- All twenty keys of a hand remote, in one part; 10,000 a year.
- Datum: the circuit board's contact face; x right, y up, z toward the thumb.
- Contacts at x ±29.6, y 23.4, 11.7 and 0; x ±17.6 and ±41.6, y 11.7; x ±25, y -10.6; x 0, y 18.6, 6.1 and -10.4; x 0, ±16.3 and ±32.6, y -20.
- Each is closed by a carbon pill, 3 x 0.5 mm, which this part carries.
- Front shell: underside at z 3.5, outer face round the keys at z 5.8, of which the last 0.5 mm is a glued foil. Its openings run from 13.6 x 6.8 to 23.2 x 9.2 mm. Two ribs press down at z 1, along y -25.2 and 33.2.
- Screw posts at x ±47.5, y 31 and -17, 4.6 mm across; an indicator lamp shines through at x 0, y 30.5.
- Feel: a clear snap at about 3 N.

Twenty keys with a snap and no separate springs suggest one silicone moulding. A 1 mm sheet, 97 x 60 mm, lies on the board, and the shell's ribs hold its long edges.

Each key stands on a sloping skirt, 0.55 mm thick measured level and 0.51 mm square to its slope, which buckles under the thumb. In a soft grade I expect about 3 N; samples must confirm it. The skirt ends at z 3.4, just under the shell, and spreads 1 mm beyond the key, so a key isn't easily pulled out through its opening. The keys are 0.3 mm smaller all round than the openings and end at z 7.6, 1.8 mm above the face.

Under each key a post holds the pill 0.8 mm above its contact, which is the stroke. Grooves 1 mm wide and 0.4 mm deep link the rooms under the keys. Without them trapped air would stiffen the stroke. Cut-outs clear the screw posts and the lamp.

The model, in FreeCAD:

```python
"""Key mat. Each key stands on a thin skirt, over a carbon pill; z = 0 lies on the board."""

import math
import FreeCAD as App
import Part
from FreeCAD import Vector

SIDES = (1, -1)
CLUSTER = (29.6, 11.7)
KEY_TOP, KEY_ROUND, KEY_TRAVEL = 1.8, 0.8, 0.8
SKIRT_TOP, SKIRT_OUT, SKIRT_T = 3.4, 1, 0.55  # in Shore 30 it buckles at about 3 N
VENT_W, VENT_DEPTH = 1, 0.4
KEYS_Z = -5.8  # the board's contact side, counted from the remote's outer face, as KEY_TOP is; the two give the keys' height
MAT_W, MAT_H, MAT_T, MAT_Y, PILL_D, PILL_T = 97, 60, 1, 4, 3, 0.5
REMOTE_SCREWS = [(side * 47.5, y) for side in SIDES for y in (31, -17)]
INDICATOR = (0, 30.5)


def mirrored(half):
    """A whole outline from its right half."""
    return [*half, *[(-x, *rest) for x, *rest in reversed(half)]]


def shifted(points, x, y, flip_x=1, flip_y=1):
    return [(x + flip_x * u, y + flip_y * v) for u, v in points]


def oblong(w, h):
    return mirrored([(w / 2, h / 2), (w / 2, -h / 2)])


ARROW_KEY = mirrored([(10, 16), (11.5, 13.8), (5.5, 7.4)])
SIDE_KEY = [(16.4, 7.8), (13.6, 10.3), (7.6, 4.2), (7.6, -4.2), (13.6, -10.3), (16.4, -7.8)]
KEYS = [  # outlines of the twenty keys
    *[key for side in SIDES for key in (
        *[shifted(ARROW_KEY, side * CLUSTER[0], CLUSTER[1], flip_y=way) for way in SIDES],
        *[shifted(SIDE_KEY, side * CLUSTER[0], CLUSTER[1], flip_x=way) for way in SIDES],
        shifted(oblong(10.2, 9.6), side * CLUSTER[0], CLUSTER[1]),
        shifted(oblong(13, 6.4), side * 25, -10.6))],
    mirrored([(7, 22.8), (9.5, 16.4), (8, 14.4)]),
    [*mirrored([(7, 11.2), (8.4, 9.6), (8, 5)])[:3], (0, 1), (-8, 5), (-8.4, 9.6), (-7, 11.2)],
    mirrored([(6.4, -7), (8.8, -10.4), (6.4, -13.8)]),
    *[shifted(oblong(13, 6.2), 16.3 * k, -20) for k in range(-2, 3)]]
KEY_CENTRES = [tuple((min(axis) + max(axis)) / 2 for axis in zip(*key)) for key in KEYS]


def corner_arcs(key, grow, z):
    """The arcs (start, middle, end) that round the corners of a convex outline, grown all round by so much."""
    points = [Vector(x, y, z) for x, y in key]
    r = KEY_ROUND + grow
    arcs = []
    for k, point in enumerate(points):
        a = (point - points[k - 1]).normalize()
        b = (points[(k + 1) % len(points)] - point).normalize()
        left = math.copysign(1, a.cross(b).z)
        inward = (b - a).normalize()
        centre = point + inward * (KEY_ROUND / math.sqrt((1 + a.dot(b)) / 2))
        arcs.append((centre + Vector(a.y, -a.x, 0) * (left * r),
                     centre - inward * r,
                     centre + Vector(b.y, -b.x, 0) * (left * r)))
    return arcs


def key_section(key, grow, z):
    """The wire of a key's outline with rounded corners, at height z."""
    arcs = corner_arcs(key, grow, z)
    edges = []
    for before, arc in zip(arcs[-1:] + arcs, arcs):
        edges.append(Part.LineSegment(before[2], arc[0]).toShape())
        edges.append(Part.Arc(*arc).toShape())
    return Part.Wire(edges)


def drafted(key, grow, z0, z1, slope):
    """A prism from z0 to z1 that narrows by the slope; its foot is the key's outline, grown by so much."""
    return Part.makeLoft([key_section(key, grow, z0), key_section(key, grow - (z1 - z0) * slope, z1)], True, True)


def screw_slot(x, y, r=2.7):
    """A round-ended slot that runs out over the mat's side."""
    out = math.copysign(6, x)
    low, high = Vector(x, y - r, 0), Vector(x, y + r, 0)
    arc = Part.Arc(low, Vector(x - math.copysign(r, x), y, 0), high).toShape()
    sides = Part.makePolygon([high, high + Vector(out, 0, 0), low + Vector(out, 0, 0), low])
    return Part.Face(Part.Wire([arc, *sides.Edges])).extrude(Vector(0, 0, MAT_T))


slope = SKIRT_OUT / (SKIRT_TOP - MAT_T)

mat = Part.makeBox(MAT_W, MAT_H, MAT_T, Vector(-MAT_W / 2, MAT_Y - MAT_H / 2, 0))
mat = mat.makeFillet(3, [e for e in mat.Edges if e.BoundBox.ZLength > MAT_T / 2])
mat = mat.cut([screw_slot(x, y) for x, y in REMOTE_SCREWS])
mat = mat.cut(Part.makeCylinder(1.2, MAT_T, Vector(*INDICATOR, 0)))

skirts = [drafted(key, SKIRT_OUT, MAT_T, SKIRT_TOP, slope) for key in KEYS]
mat = mat.fuse(skirts).removeSplitter()
tops = [Part.Face(key_section(key, 0, SKIRT_TOP)).extrude(Vector(0, 0, KEY_TOP - KEYS_Z - SKIRT_TOP)) for key in KEYS]
mat = mat.fuse(tops).removeSplitter()
mat = mat.cut([drafted(key, SKIRT_TOP * slope - SKIRT_T, 0, SKIRT_TOP, slope) for key in KEYS])

# grooves that let the air out from under a pressed key
mat = mat.cut([Part.makeBox(2 * x, VENT_W, VENT_DEPTH, Vector(-x, y - VENT_W / 2, 0)) for x, y in KEY_CENTRES if x > 0])

post_h = SKIRT_TOP - KEY_TRAVEL - PILL_T
posts = [Part.makeCylinder(PILL_D / 2 + 0.3, post_h, Vector(x, y, SKIRT_TOP - post_h)) for x, y in KEY_CENTRES]  # posts for the pills
mat = mat.fuse(posts).removeSplitter()

result = mat
Part.show(result)
```
